- Separates two moving things under a robot's wrist cover: a loop of two 3 mm leads above, and a swinging stop finger below.
- Datum: the wrist axis; heights from the casting's face; angles from the front.
- Two steel posts, 5 mm high, stand 28.5 mm from the axis at ±148.6°, each with an M5 screw down its middle. Loose rubbery rings, 4.5 mm high and 14 mm across, sit round them and must not climb off.
- The finger's top is 3 mm up. A 35 mm disc turns on the axis, from 3 to 5 mm up, with a 30 mm drum above it.
- Keep clear of 10 mm cover bosses at 34.5 mm ahead, and at 38 mm behind and 30.5 to each side, and of a 6 mm plug 29 mm out at 20°.
- The cover's wall is about 33 mm from the axis, and closes in to about 29 mm on each side by 62 mm behind it. Behind, there is room for 80 mm.
- 600 a year.

The posts already stand higher than the finger and the rings, so a flat sheet across their tops does the whole job. It passes 2 mm over the finger and leaves the rings 0.5 mm of play. The posts' own M5 screws hold it, through 5.5 mm holes.

The leads only lean on it, so 1 mm of DC01 is stiff enough and takes little of the loop's height. It is laser cut, tumbled so that no edge nicks a lead, and zinc plated.

It should catch the loop wherever that sags, so the sheet nearly fills the cover: 31.5 mm in radius at the front, with a tapering tail 62 mm to the rear. The middle hole is 37 mm, 1 mm clear of the turning disc. Notches give the cover bosses and the plug 1 mm as well.

CAD program (CadQuery, mm):

```python
"""Wrist loop guard, seen from above, where the leads lie: the wrist's idle side. Its drive side is the far one.

The wrist axis is at x = -300 and the front lies toward -x, so angles from the front run clockwise. z = 0 is the sheet's underside, 5 mm over the casting's face.
"""

import math
import cadquery as cq

FOREARM = 300
BOSS = 10  # round a cover screw
CLEARANCE = {3: 3.4, 4: 4.5, 5: 5.5, 6: 6.6}
WRIST_AXIS = (FOREARM, 0)
WRIST_SCREWS = ((334.5, 0), (262, 30.5), (262, -30.5), (176, 31.5), (176, -31.5))
STUB_BEARING = (25, 47, 8)
STUB_ZERO = 20
RETAINER_RIM = 5
ZERO_PIN_AT = 5.5
ZERO_PLUG_HEAD = (6, 0.8)
SWING_5 = 120
FINGER_WIDTH = 12
POST_SCREW = 5
POST_OFFSET = 5
BUFFER = 14
OVERRUN = 1.5
GUARD, GUARD_FRONT, GUARD_TAIL, GUARD_GAP = 1, 31.5, (62, 26.5), 1  # its radius about the axis; its length behind the axis, and half its width there


def polar(radius, angle, about=(0, 0)):
    return (about[0] + radius * math.cos(math.radians(angle)), about[1] + radius * math.sin(math.radians(angle)))


def seen(points):
    """Points given as seen from the drive side, as seen from the idle side."""
    return [(-p[0], p[1]) for p in points]


def buffers(axis, bearing):
    radius = bearing[1] / 2 + POST_OFFSET
    angle = SWING_5 + OVERRUN + math.degrees(math.asin((BUFFER + FINGER_WIDTH) / 2 / radius))
    return [polar(radius, way * angle, axis) for way in (1, -1)]


def zero_hole(bearing, zero, axis=(0, 0)):
    """As seen from the idle side."""
    return seen([polar(bearing[1] / 2 + ZERO_PIN_AT, zero, axis)])


(x, _), (length, half) = seen([WRIST_AXIS])[0], GUARD_TAIL

profile = (
    cq.Sketch()
    .polygon([
        (x, GUARD_FRONT), (x, -GUARD_FRONT), (x + length, -half), (x + length, half), (x, GUARD_FRONT),
    ])
    .vertices(">X")
    .fillet(6)
    .reset()
    .push([(x, 0)])
    .circle(GUARD_FRONT)
    .reset()
    .clean()
    # notches round the cover screws and the zero hole's plug
    .push(seen(WRIST_SCREWS))
    .circle(BOSS / 2 + GUARD_GAP, mode="s")
    .reset()
    .push(zero_hole(STUB_BEARING, STUB_ZERO, WRIST_AXIS))
    .circle(ZERO_PLUG_HEAD[0] / 2 + GUARD_GAP, mode="s")
    .reset()
    .clean()
    .vertices()
    .filter(lambda v: v.X < x - 1 or x + 1 < v.X < x + length - 10)
    .fillet(1)
    .reset()
    # the retainer's opening and the buffers' screws
    .push([(x, 0)])
    .circle(STUB_BEARING[0] / 2 + RETAINER_RIM + GUARD_GAP, mode="s")
    .reset()
    .push(seen(buffers(WRIST_AXIS, STUB_BEARING)))
    .circle(CLEARANCE[POST_SCREW] / 2, mode="s")
    .reset()
)

result = cq.Workplane("XY").placeSketch(profile).extrude(GUARD)
```
